Above a robot's turret looks out a 3D lidar. It stands on its own mast inside the turret, with its cable below. Its foot, 65 mm square, comes up through the middle of a 104 mm hole in the turret's flat roof, to 34 mm above the roof. Cover foot and hole; 200 covers a year.

Take the point where the lidar's axis meets the roof. The hole's centre is 6 mm behind it. The lidar's neck is 60 mm across and rises to 52 mm; above it is a dome whose middle, the eye, is at 58 mm. The roof begins 50 mm ahead and ends 177 mm behind. It is about 226 mm wide at the front and 325 mm near the rear, and the turret's walls lean in by 17°. Its front corners are rounded to 50 mm, and its edge to 2.5 mm.

To the rear the lidar must look down by 9° without seeing the cover. The cover should continue the turret's lines, painted white, and take a hand's push. Cleaners wipe over it.

What the lidar sees decides the shape. A flat top at the height of the neck would block it at about 2° below level. This top falls 8° to the rear: 50 mm high in front, about 22 mm at the back. From the eye, the rear edge then lies 12° down straight back, and just over 9° at its corners. With a fall of 6° the corners would lie only about 7.5° down, and the 9° would be met only within 27° of straight back. The 8° leave only 3 mm between the top and the lidar's foot, so the top needs ribs against a hand's push.

The walls carry on the turret's 17° lean and its large front corners. That lean is also ample draft, so the cap is vacuum formed from ABS, 2.5 mm thick, and painted. At 200 a year a simple mould suffices.

A 62 mm hole, routed after forming, leaves 1 mm round the lidar's neck, so cap and lidar don't touch at rest. But a hand's push of 100 N would bend the bare top, some 200 mm from front to rear, by about 5 mm, and press it on the lidar's foot. Two ABS ribs, 3 mm thick and 15 mm deep, are therefore bonded under it from the front wall to the rear wall, 40 mm to either side of the axis and 6 mm clear of the foot. Together with 40 mm of the top, each has a second moment of area of 3300 mm⁴, so the pair bends by 100 × 200³ / (48 × 2200 × 6600) = 1.1 mm. One rib that takes the whole push bends by 2.3 mm, still less than the 3 mm over the foot. Then a push on the cap doesn't tilt the sensor. The rim ends 171 mm behind the axis, on the flat roof, and is bonded there. In front and at the sides only 0.8 mm of its 2.6 mm width stands on the flat; the rest hangs over the roof's rounded edge, with a gap of up to 0.9 mm. The adhesive must fill that wedge too, so it has to be a gap-filling one.

The model, in build123d:

```python
"""Turret cap. x: to the robot's left, y: rearward from its nose, z: up from the floor. The lidar's axis meets the roof at (0, 921, 1030)."""

import math
from functools import cache
from build123d import *

GLUE = 0.1
TURRET_PLAN = [(151, 824), (266, 1340)]  # front and rear corner of the left side, at the height TURRET_FLOOR
TURRET_FLOOR, TURRET_TOP, TURRET_LEAN, TURRET_R, TURRET_WALL = 876, 1030, 17, 50, 2.5
CAP_FRONT_Z, CAP_SLOPE, CAP_REAR = 1080, 8, 1092
RIB_X, RIB_T, RIB_H = 40, 3, 15  # ribs under the top: distance from the axis, thickness, depth
DOME_Y = 921
DOME_D = 60


def sin(a):
    return math.sin(math.radians(a))


def cos(a):
    return math.cos(math.radians(a))


def tan(a):
    return math.tan(math.radians(a))


def outline(*corners):
    """A face through the corners (u, v), or (u, v, radius) where one is rounded."""
    with BuildSketch(mode=Mode.PRIVATE) as sketch:
        turn = sum(a[0] * b[1] - a[1] * b[0] for a, b in zip(corners, corners[1:] + corners[:1]))
        Polygon(*[c[:2] for c in (corners if turn > 0 else corners[::-1])], align=None)
        for u, v, *radius in corners:
            if radius and radius[0] > 0:
                fillet(sketch.vertices().sort_by_distance((u, v, 0))[0], radius[0])
    return sketch.sketch_local


def both_sides(half):
    """The corners of a left half, followed by their mirror images."""
    return [*half, *[(-c[0], *c[1:]) for c in half[::-1] if c[0]]]


def rod(d, start, end, places=(Location(),), mode=Mode.ADD):
    """A cylinder along the z axis of each place."""
    with Locations(*[p * Pos(0, 0, (start + end) / 2) for p in places]):
        Cylinder(d / 2, abs(end - start), mode=mode)


def drill(d, places, depth=12, above=1):
    """Holes down the z axis of each place."""
    rod(d, -depth, above, places, Mode.SUBTRACT)


def on(*points):
    """Upright places at these points."""
    return [Pos(*p) for p in points]


def turret_plan(inset, end, radius=0, rear_radius=0):
    """The turret's footprint, drawn in by inset and cut off at y = end."""
    (x0, y0), (x1, y1) = TURRET_PLAN
    flare = (x1 - x0) / (y1 - y0)
    return outline(*both_sides([(x0 + flare * (y - y0) - inset * math.hypot(1, flare), y, r) for y, r in ((y0 + inset, radius), (end, rear_radius))]))


def turret_cone(depth, top, end):
    """The turret's leaning walls with their two round front corners."""
    with BuildPart(mode=Mode.PRIVATE) as cone:
        start = TURRET_FLOOR - 10
        loft([Plane.XY.offset(z) * turret_plan(depth / cos(TURRET_LEAN) + (z - TURRET_FLOOR) * tan(TURRET_LEAN), end - (z - start) * tan(TURRET_LEAN)) for z in (start, top)], ruled=True)
        fillet([e for e in cone.edges() if e.center().Y < DOME_Y - 30 and start + 1 < e.center().Z < top - 10], TURRET_R - depth)
    return cone.part


@cache
def cap_body(depth):
    with BuildPart(mode=Mode.PRIVATE) as cap:
        add(turret_cone(depth, CAP_FRONT_Z + 12, CAP_REAR - depth + (TURRET_TOP - TURRET_FLOOR + 10) * tan(TURRET_LEAN)))
        split(bisect_by=Plane((0, 885, CAP_FRONT_Z - depth), z_dir=(0, sin(CAP_SLOPE), cos(CAP_SLOPE))), keep=Keep.BOTTOM)
        split(bisect_by=Plane.XY.offset(TURRET_TOP - 10))
        fillet([e for e in cap.edges() if e.center().Y > CAP_REAR - 20 and abs(e.center().X) > 100 and e.length < 60], 14 - depth)
        fillet(cap.faces().sort_by(Axis.Z)[-1].edges(), 5 - depth)
    return cap.part


with BuildPart() as cap:
    add(cap_body(0))
    with BuildPart(mode=Mode.SUBTRACT):  # the room inside, less the two ribs that are bonded in after forming
        add(cap_body(TURRET_WALL))
        with Locations(*[Pos(s * RIB_X, 885, CAP_FRONT_Z - TURRET_WALL) * Rot(-CAP_SLOPE, 0, 0) for s in (1, -1)]):
            Box(RIB_T, 500, 2 * RIB_H, mode=Mode.SUBTRACT)
    split(bisect_by=Plane.XY.offset(TURRET_TOP + GLUE))
    drill(DOME_D + 2, on((0, DOME_Y, CAP_FRONT_Z)), depth=20, above=10)

result = cap.part
```
